Cameras of up to 1 kg are swapped by hand under a drone. This socket is the aircraft's half of the joint. Depths are in mm below the plate that carries it, and positions are from the pan axis.

- The plate is 2.6 thick. M2.5 x 6 screws come down through it at (−13, 0) and (6.5, ±11.3).
- The payload has a spigot 33.9 across that ends at depth 7.5, and a shoulder that seats at 10.5.
- A collar on the payload, threaded M40 x 0.75, pulls it up. The collar's rim ends at depth 3.
- A 2 mm key pin at (0, −13) is pressed in and sets the payload's angle.
- A contact block fits from below: a neck 13.94 across and a flange 31 across, 1.5 thick, whose top lies at depth 3.5.
- Load 25 N downward; frequent swaps outdoors.
- 3,000 a year.

The thread is used at every swap, so it should be metal, and nearly every surface is round. I turn the socket from 6061-T6 bar, drill, tap and ream it in a jig, and anodise it against wear and weather.

It is a cup, open below. The 34 mm bore leaves 0.05 mm all round the spigot, so the payload is centred by the bore and not by the thread. The lower rim, at depth 10.5, is the seat for the shoulder.

The roof is 3.5 mm thick. The screws reach 3.4 mm into it, and it also grips the key pin. A 14 mm hole in the middle takes the contact block's neck, while the block's flange lies against the roof from below.

Outside, the M40 thread runs up from the rim to a relief groove 38.6 mm across, where the threading tool runs out. A 42 mm flange above it spreads the load on the plate. Chamfers lead in spigot and thread.

The part in build123d (millimetres):

```python
"""Payload socket. z points up along the pan axis; the plate's underside, depth 0, is at z = 201.5."""

from build123d import *

MOUNT_Z = 201.5
SOCKET_Z = 191
COLLAR_THREAD = 40
SOCKET_SCREWS, SOCKET_KEY = [(-13, 0), (6.5, 11.3), (6.5, -11.3)], (0, -13)


def outline(corners, plane=Plane.XY, inset=0, radius=0):
    """A face from counter-clockwise corners (x, y) or (x, y, radius), moved inward by inset."""
    flat = [Vector(c[0], c[1]) for c in corners]
    moved = []
    for a, b, c in zip(flat[-1:] + flat, flat, flat[1:] + flat[:1]):
        m, n = (Vector(0, 0, 1).cross(side).normalized() for side in (b - a, c - b))
        moved.append(b + (m + n) * (inset / (1 + m.dot(n))))
    with BuildSketch() as sketch:
        Polygon(*moved, align=None)
        for corner, point in zip(corners, moved):
            if r := corner[2] if len(corner) > 2 else radius:
                fillet(sketch.vertices().sort_by_distance(point)[0], r)
    return plane * sketch.face()


def turned(profile):
    """A body of revolution about z from (radius, z) corners."""
    return Solid.revolve(outline(profile, Plane.XZ), 360, Axis.Z)


SOCKET_BORE = 34
SOCKET_ROOF = 198

r = COLLAR_THREAD / 2
with BuildPart() as socket:
    add(turned([(SOCKET_BORE / 2 + 0.4, SOCKET_Z), (r - 0.5, SOCKET_Z), (r, SOCKET_Z + 0.5), (r, 197.5), (r - 0.7, 197.5), (r - 0.7, 199.5), (21, 199.5), (21, MOUNT_Z), (7, MOUNT_Z),
                (7, SOCKET_ROOF), (SOCKET_BORE / 2, SOCKET_ROOF), (SOCKET_BORE / 2, SOCKET_Z + 0.4)]))
    with Locations(*((x, y, MOUNT_Z) for x, y in SOCKET_SCREWS)):
        Hole(1.25, MOUNT_Z - SOCKET_ROOF)
    with Locations((*SOCKET_KEY, MOUNT_Z)):
        Hole(1, MOUNT_Z - SOCKET_ROOF)

result = socket.part
```
